Landing skids on a 13 kg drone frame are level carbon tubes, 35 mm in diameter, and each tube end needs a soft foot that spares the ground and the airframe. The foot slips over the open end, has to cover at least 25 mm of the tube's length, and must keep the tube 10 mm or more off the floor whichever way round it sits. One foot may take 250 N in an uneven landing on wet, gritty paving between −15 and 50 °C, and 1,200 are needed a year.

Because the foot may sit at any angle on its tube, I make it round: 64 mm across, which leaves about 14 mm of foam under the tube. The bore takes 32 mm of tube, so 250 N spreads over 35 × 32 mm, or 0.22 MPa. How far the foam sinks under that has to be tested.

At 1,200 a year a small mould pays. Each foot is pressed from a weighed charge of foam in a two-part mould that parts at the open end. The outside tapers by 1° so that the piece pulls out, and the closed end has a 3 mm radius.

The closed end is 7 mm thick. It covers the tube's cut edge and keeps grit out of it. The bore is the tube's own 35 mm, so the foot sits snugly while its adhesive sets.

CAD program (OpenSCAD, mm):

```openscad
// Skid cushion. Open end at z = 0.

$fn = 96;

LEG_D = 35;
CUSHION_D = 64;
CUSHION_L = 39;
CUSHION_FLOOR = 7;
CUSHION_R = 3;
CUSHION_DRAFT = 1;
eps = 0.01;

// Drafted solid with a rounded top edge
module cushion_body() {
    // Centre of the arc tangent to the drafted side and the top
    arc_z = CUSHION_L - CUSHION_R;
    arc_x = CUSHION_D / 2 - arc_z * tan(CUSHION_DRAFT) - CUSHION_R / cos(CUSHION_DRAFT);
    steps = $fn / 4;

    rotate_extrude()
        polygon(concat(
            [[0, 0], [CUSHION_D / 2, 0]],
            [for (i = [0 : steps])
                let (a = CUSHION_DRAFT + (90 - CUSHION_DRAFT) * i / steps)
                [arc_x + CUSHION_R * cos(a), arc_z + CUSHION_R * sin(a)]],
            [[0, CUSHION_L]]
        ));
}

module cushion() {
    difference() {
        cushion_body();
        translate([0, 0, -eps])
            cylinder(d = LEG_D, h = CUSHION_L - CUSHION_FLOOR + eps);
    }
}

cushion();
```
